The oil for a tandem gear pump leaves its tank through a pipe in the front wall, and a suction hose is clamped on it. That pipe is the part to design.

Take the wall's inner face as datum. The wall is 2 mm steel sheet with a 50.4 mm hole, and the pipe is welded in from outside. The hose has a 50 mm bore and needs at least 40 mm of straight pipe for its clamp, clear of the weld. There is room for 80 mm.

The pump draws up to 120 L/min. Keep the oil below 1.5 m/s, so that it doesn't foam when cold. There is no pressure, only slight suction, and some shaking from the hose. We need 80 a year.

The hose sets the outside at 50 mm, so only wall and length are open. A 3 mm wall leaves a 44 mm bore: 0.002 m³/s / 0.00152 m² = 1.3 m/s, inside the limit. It is also thick enough to weld to the 2 mm tank without burning through, and it won't give under the clamp.

I make it 60 long. Set flush with the wall's inner face, it stands 58 mm outside, which is enough for the weld and the clamp's 40 mm.

S235 tube in this size is a stock item. It only needs sawing square and deburring, then it is welded in and coated with the tank. It has no bead at the end; with slight suction in the line, the clamp alone holds the hose.

The model, in FreeCAD:

```python
"""Suction stub."""

import FreeCAD as App
import Part
from FreeCAD import Vector

PIPE_WALL = 3
SUCTION_D = 50
SUCTION_L = 60


def pipe(length, d, wall=PIPE_WALL):
    outer = Part.makeCylinder(d / 2, length)
    bore = Part.makeCylinder(d / 2 - wall, length)
    return outer.cut(bore)


def make_suction_stub():
    return pipe(SUCTION_L, SUCTION_D)


result = make_suction_stub()
Part.show(result)
```
